An above-knee amputee wears a 5.9 kg powered leg by this socket, which must hold by suction, with a hip belt as a second hold, and pass on 90 N·m of knee moment. Heights run from the top face of the metal receiver below, which is 47 mm square and 6.5 mm thick with four M6 threads on a 36 mm square; a 60 mm square plate inside the socket stands on that face by four 11 mm bosses, 6.5 mm long. The limb is nearly round, 89 mm across at height 26, 108 at 59, 116 at 104 and 126 at 149, and four electrodes, each 18 × 27 mm, must touch it at height 104, while an expulsion valve with a 14 mm stem sits on the inner side at height 41.5. Five are needed a year, each to its wearer's shape.

Each socket follows one limb, so a mould would never be repaid. It is printed in PA12 nylon powder, which also forms the electrode windows, valve boss and belt slots in one go.

The wall is 3 mm round the limb and thickens to 6 mm at the floor, where the knee's moment enters. Over the receiver the floor is 6.5 mm thick, equal to the plate's bosses. They pass through 11.4 mm holes and stand on the receiver, so the screws clamp metal and the nylon cannot creep under them. A recess of 47.6 mm takes the receiver's flange.

Suction of 12 kPa over a 116 mm section holds 127 N, about twice the leg's 58 N. That holds only if no air leaks in. Printed nylon is porous, so the outside is sealed with epoxy lacquer. Electrodes, valve and plate are bedded in adhesive all round, and a 2 mm silicone sheet glued over the plate shuts its screw holes. Two slots of 32 × 4 mm near the outer brim take the belt. The brim slopes by 12°. Thickened pads surround the electrode windows, which have 0.2 mm of room a side for bonding.

CAD program (CadQuery, mm):

```python
"""Socket. A suction socket: 12 kPa under the limb hold twice the leg's weight. Two slots at the brim take the wearer's hip belt.

z runs up from the knee's axis, which lies 56.5 below the receiver's top face; x points forward and y to the inner side."""

import math
import cadquery as cq

RECEIVER_FLANGE = (47, 6.5)
ADAPTER_SQUARE = 36
SOCKET_BASE, SOCKET_FLOOR, SOCKET_WALLS = 50, 63, (6, 4.5, 3, 3, 3, 3)
SOCKET_BOSS = 11
VALVE_AT = (-4, 57, 98)
VALVE_BOSS = (24, 8)
VALVE_STEM = (14, 6)
BELT_SLOT, BELT_SLOTS = (32, 4), [(-6, 218), (-6, 232)]  # on the outer side
SOCKET_ROWS = [(SOCKET_BASE, 0, 54, 10), (SOCKET_FLOOR, 0, 76.5, 28), (82, -3, 98, 45), (115, -5, 114, 56), (160, -6, 122, 60), (205, -6, 132, 65), (255, -6, 146, 72)]
BRIM, BRIM_SLOPE = 235, 12
ELECTRODE, ELECTRODE_ROW, ELECTRODE_ANGLES = (18, 27, 9.5), 4, (30, -30, -90, -150)


def polar(radius, angle, about=(0, 0)):
    return about[0] + radius * math.cos(math.radians(angle)), about[1] + radius * math.sin(math.radians(angle))


def oblong(width, height, radius):
    return cq.Sketch().rect(width, height).vertices().fillet(radius).reset()


def loft(rows):
    wires = [oblong(width, width, radius).faces().val().outerWire().moved(cq.Location((x, 0, z))) for z, x, width, radius in rows]
    return cq.Workplane(obj=cq.Solid.makeLoft(wires))


SOCKET_AT, SOCKET_CENTRE, SOCKET_WIDTH, _ = SOCKET_ROWS[ELECTRODE_ROW]
ELECTRODE_SEATS = [cq.Plane((*polar(SOCKET_WIDTH / 2 + 3, angle, (SOCKET_CENTRE, 0)), SOCKET_AT), xDir=(*polar(1, angle + 90), 0), normal=(*polar(1, angle), 0)) for angle in ELECTRODE_ANGLES]
VALVE_SEAT = cq.Plane(VALVE_AT, xDir=(1, 0, 0), normal=(0, 1, -0.25))

socket = loft(SOCKET_ROWS[:2]).union(loft(SOCKET_ROWS[1:]))
for seat in ELECTRODE_SEATS:
    socket = socket.union(cq.Workplane(seat).placeSketch(oblong(ELECTRODE[0] + 8, ELECTRODE[1] + 8, 6)).extrude(-7))
socket = socket.union(cq.Workplane(VALVE_SEAT).circle(VALVE_BOSS[0] / 2).extrude(-VALVE_BOSS[1]))
socket = socket.cut(loft([(z, x, width - 2 * wall, radius - wall)
                          for (z, x, width, radius), wall in zip(SOCKET_ROWS[1:], SOCKET_WALLS)]))

brim = cq.Plane((0, 0, BRIM), xDir=(1, 0, 0), normal=(0, math.tan(math.radians(BRIM_SLOPE)), 1))
socket = socket.cut(cq.Workplane(brim).rect(300, 300).extrude(100))

for seat in ELECTRODE_SEATS:
    socket = socket.cut(cq.Workplane(seat).placeSketch(oblong(ELECTRODE[0] + 0.4, ELECTRODE[1] + 0.4, 2)).extrude(-15))

socket = (
    socket
    .cut(cq.Workplane("XY", origin=(0, 0, SOCKET_BASE))
         .placeSketch(oblong(RECEIVER_FLANGE[0] + 0.6, RECEIVER_FLANGE[0] + 0.6, 6))
         .extrude(RECEIVER_FLANGE[1]))
    .cut(cq.Workplane("XY", origin=(0, 0, SOCKET_BASE))
         .rarray(ADAPTER_SQUARE, ADAPTER_SQUARE, 2, 2)
         .circle((SOCKET_BOSS + 0.4) / 2)
         .extrude(SOCKET_FLOOR - SOCKET_BASE))
    .cut(cq.Workplane(VALVE_SEAT).circle((VALVE_STEM[0] + 0.4) / 2).extrude(-2 * VALVE_BOSS[1]))
    .cut(cq.Workplane("XZ").pushPoints(BELT_SLOTS).slot2D(*BELT_SLOT).extrude(SOCKET_ROWS[-1][2]))
)

result = socket
```
